Background: in a tracked robot, each track motor turns its axle through one spur stage. This part is the large gear on the axle.

- Ratio 3:1 from a hardened steel pinion of module 1 with 20 teeth, 10 mm wide; centres 40 mm apart.
- The axle is 15 mm in diameter, with a 5 × 5 × 12 mm parallel key.
- On one side, the gear must bear on a ball bearing's inner ring, 17.9 mm across. This face lies 13 mm from the gear's other end.
- At that other end, an 18 mm washer and an M5 screw clamp it. The axle stops 0.2 mm inside the gear.
- Torque on the axle is 4.7 N m continuous and 9 N m peak, both ways, at up to 365 rpm.
- The robot is carried by hand, so every gram counts.
- Yearly need: 300.

Sixty teeth of module 1 give the ratio and the centre distance. At the peak a tooth carries 9 / 0.03 = 300 N. The gear is hobbed from 16MnCr5 and case-hardened to run against a hardened pinion; its bore is ground afterwards, because hardening distorts it.

The teeth are 8 mm wide, 2 mm less than the pinion, so that the pinion covers them in full. The hub runs on to 13 mm and ends in a 17.8 mm face that touches only the bearing's inner ring. The key then has its full 12 mm.

Steel is left only where it works. Between rim and hub the web is 2.5 mm thick and has six 14 mm holes. At the holes' circle, 32 mm of web remains, or 80 mm². The peak force there is 9 / 0.0185 = 486 N, so the shear is about 6 MPa.

The part in FreeCAD (millimetres):

```python
"""Axle gear."""

import math
import FreeCAD as App
import Part
from FreeCAD import Vector

HULL_X = 104
CARTRIDGE_IN = 15
SHAFT_D = 15
KEY = 5
MODULE = 1
GEAR_TEETH = 60
GEAR_WIDE = 8
BACKLASH = 0.08
GEAR_HUB, GEAR_RECESS, GEAR_WEB = 22, 52, 2.5
TRACK_GEAR_X = 76


def polar(r, angle, z=0):
    return Vector(r * math.cos(math.radians(angle)), r * math.sin(math.radians(angle)), z)


def ring(d, count, start=0):
    return [polar(d / 2, start + 360 * k / count) for k in range(count)]


def disc(d, z0, z1, at=Vector(0, 0, 0)):
    return Part.makeCylinder(d / 2, z1 - z0, at + Vector(0, 0, z0))


def gear_teeth(teeth, module=MODULE):
    """Involute teeth of 20 degrees pressure angle; one points along +x."""
    r = module * teeth / 2
    base, root, tip = r * math.cos(math.radians(20)), r - 1.25 * module, r + module

    def unrolled(at):
        return math.degrees(math.sqrt((at / base) ** 2 - 1) - math.acos(base / at))

    def half(at):
        return 90 / teeth - math.degrees(BACKLASH * module / 2 / r) + unrolled(r) - unrolled(at)

    edges = []
    for a in (360 * k / teeth for k in range(teeth)):
        rise = [polar(at, a - half(at)) for at in (root, r, tip)]
        fall = [polar(at, a + half(at)) for at in (tip, r, root)]
        following = polar(root, a + 360 / teeth - half(root))
        edges += [
            Part.Arc(*rise).toShape(),
            Part.LineSegment(rise[-1], fall[0]).toShape(),
            Part.Arc(*fall).toShape(),
            Part.LineSegment(fall[-1], following).toShape(),
        ]
    return Part.Face(Part.Wire(edges))


def keyway(bore, wide, z0, z1):
    """DIN 6885 keyway toward +x."""
    return Part.makeBox(keyway_reach(bore, wide), wide, z1 - z0, Vector(0, -wide / 2, z0))


def keyway_reach(bore, wide):
    return bore / 2 + {3: 1.4, 5: 2.3}[wide]


def make_axle_gear():
    hub = HULL_X - CARTRIDGE_IN - TRACK_GEAR_X
    gear = gear_teeth(GEAR_TEETH).extrude(Vector(0, 0, GEAR_WIDE))
    gear = gear.cut(disc(GEAR_RECESS, GEAR_WEB, GEAR_WIDE))
    gear = gear.fuse(disc(GEAR_HUB, GEAR_WEB, hub - 0.5))
    gear = gear.fuse(disc(17.8, hub - 0.5, hub)).removeSplitter()
    gear = gear.cut(disc(SHAFT_D + 0.02, 0, hub))
    gear = gear.cut(keyway(SHAFT_D, KEY, 0, hub))
    for at in ring(37, 6, 30):
        gear = gear.cut(disc(14, 0, GEAR_WIDE, at))
    return gear.removeSplitter()


result = make_axle_gear()
Part.show(result)
```
